Design one plate that mounts a small gear motor in two places on a machine, 20 a year in all. It stands on four pillars with M6 threads on an 80 mm square centred on the motor's axis. The motor has a 60 mm square face, a 50 mm pilot 3 mm high, and four M5 threads, 12 mm deep, on a 70 mm circle, on the diagonals. Its shaft points through the plate.

In one place the motor drives a toothed belt with up to 260 N of pull, and its centre distance must be adjustable by 6 mm. In the other it drives a shaft directly, through a rigid coupling, with up to 5 N·m. Both places are in air, under a cover.

One plate can serve both places if the belt's adjustment is built in and simply left centred at the direct drive. So every motor opening is a slot, 6 mm longer than it is wide, all in the same direction:

- 50.1 mm wide for the pilot, which keeps the shaft on the line between the pulleys as the motor slides
- 5.5 mm wide for the four M5 screws

Clamping friction then holds the motor against the 260 N belt pull. At the direct drive the slots don't centre the motor along their length. The rigid coupling does. The plate itself can shift 0.3 mm each way on its M6 screws, in 6.6 mm holes, so the coupling goes on both shafts before the M6 and the M5 screws are tightened. At 8 mm thickness an M5 x 16 screw reaches 8 mm into the motor's 12 mm threads.

The outline is a 98 mm square with 8 mm corner radii, which leaves 9 mm from each pillar hole's centre to the edge. The thinnest web, between pilot slot and screw slot, is still about 3 mm.

I mill it from 6061-T6. It is light, flat and quick to slot, and 20 a year justify no tool.

The model, in build123d:

```python
"""Motor plate."""

from itertools import count
from math import cos, radians, sin
from build123d import *

CLEAR = {3: 3.4, 4: 4.5, 5: 5.5, 6: 6.6, 8: 9, 10: 11, 12: 13.5}
MOTOR_PILOT = 50
MOTOR_CIRCLE = 70
MOTOR_SLOT = 6
SLIP = 0.1
MOTOR_PLATE_T = 8
TURN_PILLARS = (80, 80)
MOTOR_PLATE_RIM = 9
MOTOR_PLATE_R = 8
ADD, CUT = Mode.ADD, Mode.SUBTRACT
MIDDLE = [(0, 0)]
WAY = {"X": (1, 0, 0), "Y": (0, 1, 0), "Z": (0, 0, 1)}


def plane(axis, level):
    return {"X": Plane.YZ.offset(level), "Y": Plane.XZ.offset(-level), "Z": Plane.XY.offset(level)}[axis]


def polar(r, angle, centre=(0, 0)):
    return centre[0] + r * cos(radians(angle)), centre[1] + r * sin(radians(angle))


def circle(d, count, centre=(0, 0), start=None):
    """A bolt circle, straddling the axes unless a start angle is given."""
    return [polar(d / 2, (180 / count if start is None else start) + 360 * k / count, centre) for k in range(count)]


def corners(w, h, centres=MIDDLE):
    return [(u + i * w / 2, v + j * h / 2) for u, v in centres for i in (-1, 1) for j in (-1, 1)]


def boss(d, start, end, at=MIDDLE, axis="Z", mode=ADD):
    with BuildSketch(plane(axis, start)) as sketch:
        with Locations(*at):
            Circle(d / 2)
    extrude(sketch.sketch, end - start, dir=WAY[axis], mode=mode)


def bore(d, start, end, at=MIDDLE, axis="Z"):
    boss(d, start, end, at, axis, CUT)


def pad(w, h, start, end, at=MIDDLE, axis="Z", r=0, mode=ADD):
    with BuildSketch(plane(axis, start)) as sketch:
        with Locations(*at):
            if 2 * r == min(w, h):
                SlotOverall(max(w, h), min(w, h), rotation=0 if w > h else 90)
            elif r:
                RectangleRounded(w, h, r)
            else:
                Rectangle(w, h)
    extrude(sketch.sketch, end - start, dir=WAY[axis], mode=mode)


def pocket(w, h, start, end, at=MIDDLE, axis="Z", r=0):
    pad(w, h, start, end, at, axis, r, CUT)


def motor_slots(thick, at=(0, 0)):
    """Along x, for a motor's pilot and screws."""
    for d, places in ((MOTOR_PILOT + SLIP, [at]), (CLEAR[5], circle(MOTOR_CIRCLE, 4, at))):
        pocket(d + MOTOR_SLOT, d, 0, thick, places, r=d / 2)


with BuildPart() as part:
    pad(*[pitch + 2 * MOTOR_PLATE_RIM for pitch in TURN_PILLARS], 0, MOTOR_PLATE_T, r=MOTOR_PLATE_R)
    motor_slots(MOTOR_PLATE_T)
    bore(CLEAR[6], 0, MOTOR_PLATE_T, corners(*TURN_PILLARS))

result = part.part
```
